Each corner of a carrier's lit groove has an amber signal lamp. Design its lens, which also closes the corner between two straight light strips. We need 1,200 a year.

The datum is the upright axis of the corner's 45 mm radius, on the steel plate below.

- The strips end at the two planes through this axis. Their visible faces are 45 mm from it.
- Their LED boards stand in slots 26 to 28 mm from the axis, 20 to 50 mm up, and must not slide out.
- Leads from strip to strip cross the corner 41.5 mm up.
- A quarter-round circuit board, 40 mm in radius and 1.6 mm thick, with its straight edges 4.5 mm outward of those two planes, shines upward from inside the lens. It needs 6 mm under it and has M3 holes at (10, 31) and (31, 10), over M3 threads in the plate.
- The ceiling is 77 mm up.

Totes will hit it.

A curved wall, a floor and two bosses in one small piece call for a mould, and 1,200 a year can carry a small one. Polycarbonate takes the knocks, and an amber tint colours the lens even when it is off.

The lens is a quarter-round cup with 2.2 mm walls, 76.5 mm high and open at the top. Its walls open upward by 1°, so it leaves the mould straight. Two bosses hold the circuit board 8.2 mm above the plate. The floor takes 2.2 mm of that height and leaves the 6 mm that the board needs under it; bosses 6 mm high would leave only 3.8 mm. The same M3 x 14 screws clamp board and lens to the plate, and reach 4.2 mm into it.

Toward the strips the flat sides are only 30 mm high. They cover the lower 10 mm of each slot, which keeps the LED boards in, while the leads at 41.5 mm pass over them. The edges of this opening lean by 5°, so the two mould halves can close against each other there without a slide.

CAD program (CadQuery, mm):

```python
"""Corner lens. Its low fences close the slots of the two diffusers beside it."""

import math
import cadquery as cq

CLEAR = {3: 3.4, 4: 4.5, 5: 5.5, 6: 6.6, 8: 9, 10: 11}  # ISO 273 medium
WAIST_R = 45
DIFFUSER_H = 76.5
LENS_DRAFT, LENS_GAP = 1, 0.5
LENS_ROOT_R, LENS_RETURN, LENS_SHUT_OFF = 1.2, 2, 5  # the edges of its open back lean by so many degrees
LENS_WALL, LENS_FENCE, LENS_BOSS_H, LENS_HOLES = 2.2, 30, 8.2, ((10, 31), (31, 10))  # the bosses stand 6 above the floor


def cone(r0, r1, height, x=0, y=0, z=0):
    return cq.Workplane(obj=cq.Solid.makeCone(r0, r1, height, cq.Vector(x, y, z)))


def quadrant(radius, edge, z0, z1, draft=LENS_DRAFT):
    """A quarter round that opens upward by the draft; at its foot the flat sides stand off its axis by edge."""
    height = z1 - z0
    lean = height * math.tan(math.radians(draft))
    side, middle = 2 * radius - edge, (2 * radius + edge) / 2
    sides = (
        cq.Workplane("XY", origin=(middle, middle, z0))
        .rect(side, side)
        .workplane(offset=height)
        .rect(side + 2 * lean, side + 2 * lean)
        .loft()
    )
    return cone(radius, radius + lean, height, z=z0).intersect(sides)


def lens_form(inset=0):
    lean = DIFFUSER_H * math.tan(math.radians(LENS_DRAFT)) + inset
    form = quadrant(WAIST_R - lean, LENS_GAP + lean, inset, DIFFUSER_H)
    return form.edges("not >Z").fillet(LENS_ROOT_R + LENS_WALL - inset)


def lens_window():
    """The open back, above the fences."""
    lean = (DIFFUSER_H - LENS_FENCE) * math.tan(math.radians(LENS_SHUT_OFF))
    return quadrant(WAIST_R - LENS_WALL - LENS_RETURN - lean, -1, LENS_FENCE, DIFFUSER_H, LENS_SHUT_OFF)


lens = lens_form().cut(lens_form(LENS_WALL)).cut(lens_window())
for x, y in LENS_HOLES:
    lens = lens.union(cone(3.8, 3.6, LENS_BOSS_H, x, y))
    lens = lens.cut(cone(CLEAR[3] / 2, CLEAR[3] / 2 + 0.1, LENS_BOSS_H, x, y))

result = lens
```
